- Keeps falling chips off the guide rail of a robot's floor track.
- Datum: the beam's outer face, and a line of M6 threads in it. Each guard covers 1,750 mm of beam, with threads at its middle and 700 mm either way.
- Inward from that face: the rail lies between 55 and 100 mm, the moving carriage begins at 30 mm, and the robot's foot, which stands on the carriage, begins at 118 mm.
- The carriage's top is 146 mm above the threads.
- Joint plates on the beam reach up to 11 mm below the threads.
- Guards follow end to end, and their tops are tied together at the joints.
- A small rib with a 4 mm cut corner is welded into the inside angle.
- 1,200 a year.

The rail must be covered from above while the carriage runs underneath. One square bend does it: an upright leg against the beam, and a lip over the carriage's edge.

The lip ends 109 mm inside the beam's face. That is 9 mm past the rail, and 9 mm short of the robot's foot. Its underside is 13.5 mm above the carriage. The upright leg ends 10 mm below its screw holes, just clear of the joint plates.

DC01 sheet 3 mm thick is laser cut and bent. The inside radius is 3 mm, so the rib's cut corner clears it. Each piece is 1,749 mm long, which leaves a 1 mm gap to the next.

Three 7 mm holes give M6 screws some play along a long beam. One 6 mm hole near each end of the lip takes the tie to its neighbour. The cut edges all round the outline, those at the ends too, are brushed to break them by 0.3 mm, because hands will meet them.

The part in CadQuery (millimetres):

```python
"""Guard."""

import math
import cadquery as cq

SHEET_BREAK = 0.3
SECTION = 5040  # machined length of each of the bed's two welded halves
OVERHANG = 210  # the beams run on so far at the outer ends, and carry the end stops
BEAM_LONG = SECTION + OVERHANG
GUARD_LONG = BEAM_LONG // 3
BEAM = 200
BEAM_X = 395
BEAM_SIDE = BEAM_X + BEAM // 2
SHEET = 3
GUARD = [(BEAM_SIDE + SHEET / 2, 224), (BEAM_SIDE + SHEET / 2, 395), (386, 395)]  # middle of the sheet
GUARD_SCREW_Z, GUARD_SCREWS = 234, (-700, 0, 700)
STRAP_SCREWS = [(457, -15), (425, 15)]  # across from the track's middle, and along from the joint between two guards


def folded(line, thick, radius, length):
    """A sheet bent square along its middle line: up, then toward -x."""
    (x, bottom), (_, z), (end, _) = line
    t = thick / 2
    return (
        cq.Workplane("XZ")
        .polyline([(x + t, bottom), (x + t, z + t), (end, z + t), (end, z - t), (x - t, z - t), (x - t, bottom)])
        .close()
        .extrude(length / 2, both=True)
        .edges(cq.selectors.NearestToPointSelector((x - t, 0, z - t)))
        .fillet(radius)
        .edges(cq.selectors.NearestToPointSelector((x + t, 0, z + t)))
        .fillet(radius + thick)
    )


def guard():
    sheet = folded([(x - BEAM_SIDE, z - GUARD_SCREW_Z) for x, z in GUARD], SHEET, SHEET, GUARD_LONG - 1)
    # break the cut edges all round the sheet, but not its corners or holes
    sheet = (
        sheet.faces("<Y or >Y or <X or <Z")
        .edges()
        .filter(lambda edge: abs(edge.Length() - SHEET) > 0.01)
        .chamfer(SHEET_BREAK)
    )
    screws = cq.Workplane("YZ").pushPoints([(y, 0) for y in GUARD_SCREWS]).circle(7 / 2).extrude(SHEET)
    straps = (
        cq.Workplane("XY")
        .workplane(offset=100)
        .pushPoints([(x - BEAM_SIDE, y - math.copysign(GUARD_LONG / 2, y)) for x, y in STRAP_SCREWS])
        .circle(6 / 2)
        .extrude(100)
    )
    return sheet.cut(screws).cut(straps)


result = guard()
```
